All the electrical parts of a pool cleaner live in one dry compartment, and this is its open-topped body, 6,000 a year. Heights are from the drive axis, and lengths from its middle. Two gear motors, 42 mm across and 136 mm long with their plugs, lie on this axis and go in from the ends. Each hangs on a flat flange, 78 × 60 mm, whose face stands at ±150 mm; it has an O-ring of 47 × 2.5 mm and four 3.9 mm holes at (±28, ±19). A flat lid closes the top at 55 mm. It brings a 76 mm pump motor that reaches down to 19 mm, and has holes at ±27, ±80 and ±130 mm along both sides, 52.5 mm off the axis, and at ±149 mm, 38 mm off it. A 3 mm rubber cord seals the lid. Around the body, a screen leaves ±58.5 mm sideways and 34.5 mm below. The water is up to 3 m deep and 40 °C, and the motors and their electronics give off up to about 50 W.

Outside pressure and warmth set the material. PBT-GF30 stays stiff and keeps its size when wet and warm, so the sealing faces stay flat.

Walls are 3.5 mm. The long side spans 85 mm between floor and rim; taken as simply supported under 0.03 MPa, it sees about 13 MPa, low for this plastic. The body is 282 × 89 mm at the top, and its rim reaches 57.5 mm from the axis, within the screen.

The rim is 4.5 mm thick. Its groove, 4 × 2.3 mm, squeezes the 3 mm cord by 23%. All sixteen screws stand outside the groove, so none can leak into the box; their bosses hang below the rim.

At each end a round seat, 53.3 mm outside and 45.7 mm inside, faces the flange's O-ring and lets the 42 mm motor pass. Four bosses beside it take the flange's screws. The body draws upward, and a slide forms each seat with its bosses.

CAD program (CadQuery, mm):

```python
"""Motor box. Its origin lies 84 mm below the middle of the drive axis, with x along the axis and z up."""

import math
import cadquery as cq

BOTH = (1, -1)
DRAFT = 1
RIB_DRAFT = 0.6
SEAT_DRAFT = 0.55
PILOT = 0.8  # of a thread-forming screw's diameter
DRIVE_Z = 84
BOX_X, BOX_Y, BOX_R, BOX_Z, BOX_TOP, BOX_WALL, BOX_RIM = 141, 44.5, 10, 54, 139, 3.5, 13
BOX_SCREWS = [(x, (BOX_Y + 8) * s) for x in (-130, -80, -27, 27, 80, 130) for s in BOTH] + [((BOX_X + 8) * s, 38 * t) for s in BOTH for t in BOTH]
GASKET_OFFSET = 1.2
GROOVE_W = 4
GROOVE_H = 2.3
MOTOR_X = 150
FLANGE_T = 4.5
RING_BORE = 47
RING_CORD = 2.5
FLANGE_SCREWS = [(28 * s, 19 * t) for s in BOTH for t in BOTH]


def slope(degrees):
    return math.tan(math.radians(degrees))


def post(d, height, draft=RIB_DRAFT):
    """A round boss, or a core pin, of diameter d at its foot; a negative height hangs down."""
    return cq.Solid.makeCone(
        d / 2,
        d / 2 - abs(height) * slope(draft),
        abs(height),
        cq.Vector(0, 0, 0),
        cq.Vector(0, 0, math.copysign(1, height)),
    )


def seat(d, depth):
    """A cored hole for a screw or a bush: it has draft, and the diameter d where it grips."""
    return post(d + min(abs(depth), 12) * slope(SEAT_DRAFT), depth, SEAT_DRAFT)


def at(points, z):
    return cq.Workplane("XY", origin=(0, 0, z)).pushPoints(points)


def on_end(side, points):
    plane = cq.Plane(origin=(MOTOR_X * side, 0, DRIVE_Z), xDir=(0, side, 0), normal=(side, 0, 0))
    return cq.Workplane(plane).pushPoints(points)


def box_outline(offset):
    return cq.Sketch().rect(2 * (BOX_X + offset), 2 * (BOX_Y + offset)).vertices().fillet(BOX_R + offset)


def box_slab(offset, height, taper=0):
    return cq.Workplane("XY", origin=(0, 0, BOX_TOP)).placeSketch(box_outline(offset)).extrude(height, taper=taper)


def box_body(inset):
    return box_slab(-inset, BOX_Z + inset - BOX_TOP, DRAFT).faces("<Z").edges().fillet(5 - inset)


box = box_body(0).union(box_slab(BOX_RIM, -FLANGE_T, DRAFT))
box = box.union(at(BOX_SCREWS, BOX_TOP - 1).eachpoint(post(7.2, -12), True))
for side in BOTH:
    box = (
        box.union(on_end(side, [(0, 0)]).eachpoint(post(RING_BORE + RING_CORD + 3.8, -12, -RIB_DRAFT), True))
        .union(on_end(side, FLANGE_SCREWS).eachpoint(post(7.2, -12, -RIB_DRAFT), True))
        .cut(on_end(side, FLANGE_SCREWS).eachpoint(seat(3.5 * PILOT, -10.5), True))
    )
box = box.cut(box_body(BOX_WALL))
for side in BOTH:
    box = box.cut(on_end(side, [(0, 0)]).eachpoint(post(RING_BORE + RING_CORD - 3.8, -16), True))

# groove for the lid's gasket
groove = box_slab(GASKET_OFFSET + GROOVE_W / 2, -GROOVE_H).cut(box_slab(GASKET_OFFSET - GROOVE_W / 2, -GROOVE_H))
box = box.cut(groove)
box = box.cut(at(BOX_SCREWS, BOX_TOP).eachpoint(seat(3.5 * PILOT, -11), True))

result = box
```
